- Plate inside a robot wrist joint: carries the drive board, takes its heat, and holds an axle bearing and the brake solenoid.
- Datum: underside z = 0 on the housing's ledge; joint axis z, port at 0°.
- Housing: 69 mm recess; three M3 on a 60 mm circle at 80, 160 and 280°.
- Board: underside at z = 7, on three M3 studs on a 60 mm circle at 60, 180 and 300°, 4.4 mm deep in this part. Transistors cover 15 x 10 mm, 17.5 mm out at 270°; a soft 2 mm pad lies under them.
- Bearing: 21 x 5 mm, from z = 1, tight.
- Solenoid: M8 x 1 thread, 4 mm long, 22 mm out at 210°.
- Encoder reader: 6.4 mm across, looks down 16.55 mm out at 55°.
- Wires rise outside radius 28 at 0° (14 mm wide) and 240° (10 mm).
- 9,000 a year.

One plate has to hold a bearing, carry a board and spread heat, with bosses at several heights. I pressure die cast it in A380. The walls are thin, the number is high, and only the bearing seat and the holes need machining.

The disc is 4 mm thick and 68.6 mm across, 0.2 mm inside the recess all round. Its thickness equals the length of the solenoid's thread. Three bosses lift the board to z = 7.

Under the transistors a land rises to z = 6, with a pocket 0.6 mm deep for the pad. The pad then has 1.6 mm, so it is squeezed by a fifth, and the rest of the land stays 1 mm off the board.

The bearing's ring also ends at z = 6. Its seat is bored to 20.98 mm for a tight fit, with a lip below. Notches in the edge let the wires pass. Draft is 3 to 4° on the cast faces.

CAD program (CadQuery, mm):

```python
"""Small heat-sink plate."""

from math import cos, pi, radians, sin, tan
import cadquery as cq

CLEARANCE = {3: 3.4, 4: 4.5, 5: 5.5, 6: 6.6, 8: 8.5}
LIP = 3
SLEEVE_WALL = 3.2
LEAD_SLOT = 10
LINE_PITCH = 0.08
PLATE_T, BOSS_H, BOSS_D, WINDOW_D, BUS_NOTCH = 4, 7, 7, 7, 14
BOARD_GAP = 1
PAD_POCKET = 0.6
PAD_RIM = 1.6
SOLENOID_M = 8

r = 37.5
cap_screw_r, cap_posts = 30, (60, 180, 300)
axle_bearing = (12, 21, 5)
stator_r = 25
pin_r = 22
code_lines = 1300
posts, solenoid_at, leads_at, reader_at = (80, 160, 280), 210, 240, 55
bridge = (17.5, 270, 15, 10)

spigot_r = r - LIP
code_r = code_lines * LINE_PITCH / (2 * pi)
sleeve_r = stator_r + SLEEVE_WALL
axle_seat_r = (axle_bearing[1] - 0.016) / 2  # N7


def round_about(r, angles):
    """Places on a circle."""
    return [(r * cos(radians(a)), r * sin(radians(a))) for a in angles]


def drafted(r, height, angle):
    """The radius of a cone that widens from r over height."""
    return r + height * tan(radians(angle))


def rounded(length, width, radius):
    return cq.Sketch().rect(length, width).vertices().fillet(radius)


def level(z):
    return cq.Workplane("XY", origin=(0, 0, z))


seat_r, top = axle_seat_r, BOSS_H - BOARD_GAP
rim_r = spigot_r - 0.2
boss_r = axle_bearing[1] / 2 + 2.2

# Plate, bearing boss and bearing seat
plate = (
    cq.Workplane("XZ")
    .polyline([
        (seat_r - 1.2, 0),
        (rim_r, 0),
        (drafted(rim_r, -PLATE_T, 3), PLATE_T),
        (boss_r, PLATE_T),
        (drafted(boss_r, PLATE_T - top, 4), top),
        (seat_r + 0.3, top),
        (seat_r, top - 0.3),
        (seat_r, 1),
        (seat_r - 1.2, 1),
    ])
    .close()
    .revolve(360, (0, 0, 0), (0, 1, 0))
)

# For the bus wires and the motor's leads, in the edge of the plate
for angle, width in ((0, BUS_NOTCH), (leads_at, LEAD_SLOT)):
    notch = (
        level(PLATE_T)
        .placeSketch(rounded(20, width, 3))
        .extrude(-PLATE_T, taper=3)
        .translate((sleeve_r - 1 + 10, 0, 0))
        .rotate((0, 0, 0), (0, 0, 1), angle)
    )
    plate = plate.cut(notch)

# Screw bosses
plate = plate.union(
    level(PLATE_T)
    .pushPoints(round_about(cap_screw_r, cap_posts))
    .circle(drafted(BOSS_D / 2, BOSS_H - PLATE_T, 4))
    .extrude(BOSS_H - PLATE_T, taper=4)
)

# Bridge pad and its pocket
bridge_x, bridge_y = round_about(bridge[0], [bridge[1]])[0]
length, width = bridge[2:]
pad = (
    level(PLATE_T)
    .placeSketch(rounded(length + 2 * PAD_RIM, width + 2 * PAD_RIM, 1.5 + PAD_RIM))
    .extrude(top - PLATE_T, taper=4)
    .translate((bridge_x, bridge_y, 0))
)
pocket = (
    level(top)
    .placeSketch(rounded(length, width, 1.5))
    .extrude(-PAD_POCKET, taper=4)
    .translate((bridge_x, bridge_y, 0))
)
plate = plate.union(pad).cut(pocket)

# Holes
for places, d in (
    (round_about(cap_screw_r, cap_posts), 3),
    (round_about(cap_screw_r, posts), CLEARANCE[3]),
    (round_about(pin_r, [solenoid_at]), SOLENOID_M),
    (round_about(code_r, [reader_at]), WINDOW_D),
):
    plate = plate.cut(level(0).pushPoints(places).circle(d / 2).extrude(BOSS_H))

result = plate
```
